A drone's cargo basket hangs by a roller that rests in a hook. If the basket jumps in a gust, the roller must not leave the hook. This part closes a loop under the hook to prevent that. Sizes count from the roller's centre, y along its axis, z up.

- The roller's core is 12 mm wide, y = ±6. The basket's bail, a 3 mm plate, lies against it from y = 6 to 9.
- An M5 stud along y joins them and will hold this part as well.
- The hook's bar passes under the roller, y = ±4, with its underside at z = -19. On release it swings out along x and must not catch.
- Load when the basket jumps: 400 N upward, against the hook's underside.
- It leaves with the basket and comes back on it.
- 50 a year.

A U-shaped strap does the job: two legs on the stud and a floor under the hook. Inside it is 15 mm wide, just the core and the bail together, so the stud clamps all of it as one pack. The floor's upper face lies at z = -23. That leaves 4 mm under the hook's bar, and at least 2 mm beside it, enough for the bar to swing out freely.

Legs and floor are 3 mm thick and 12 mm wide. If the basket jumps, the floor bends like a short beam: 400 x 15 / 4 = 1,500 N mm on a modulus of 18 mm³, or 83 MPa. In 7075 that is about a sixth of yield.

Bending it from 7075 sheet would crack the corners, which have only 2.2 mm of inside radius. It is therefore milled from a block. The legs end in half rounds about their 5.5 mm holes, so their ends have no corner to snag a glove or the load.

The part in CadQuery (millimetres):

```python
"""Bail shackle. From the roller's middle. It straddles roller and bail, and passes under the hook's ring."""

import cadquery as cq

CLEAR = {3: 3.4, 4: 4.5, 5: 5.5, 6: 6.6}
SHACKLE_W, SHACKLE_T, SHACKLE_DROP = 12, 3, 23  # with the bail it closes a loop round the ring
BAIL_Y = 6
BAIL_T = 3
BEND_R = 2.2  # inside radius

near, far, r = -BAIL_Y, BAIL_Y + BAIL_T, SHACKLE_W / 2

inside = (
    cq.Workplane("XY", origin=(-r, near, -SHACKLE_DROP))
    .box(SHACKLE_W, far - near, SHACKLE_DROP + 2 * r, centered=False)
    .edges("|X and <Z")
    .fillet(BEND_R)
)

# both legs end round
legs = (
    cq.Workplane("XZ")
    .center(0, -SHACKLE_DROP)
    .slot2D(2 * SHACKLE_DROP + SHACKLE_W, SHACKLE_W, 90)
    .extrude(2 * far, both=True)
)

shackle = (
    cq.Workplane("XY", origin=(-r, near - SHACKLE_T, -SHACKLE_DROP - SHACKLE_T))
    .box(SHACKLE_W, far - near + 2 * SHACKLE_T, r + SHACKLE_DROP + SHACKLE_T, centered=False)
    .edges("|X and <Z")
    .fillet(BEND_R + SHACKLE_T)
    .cut(inside)
    .intersect(legs)
    .faces(">Y")
    .workplane(origin=(0, 0, 0))
    .hole(CLEAR[5])
)

result = shackle
```
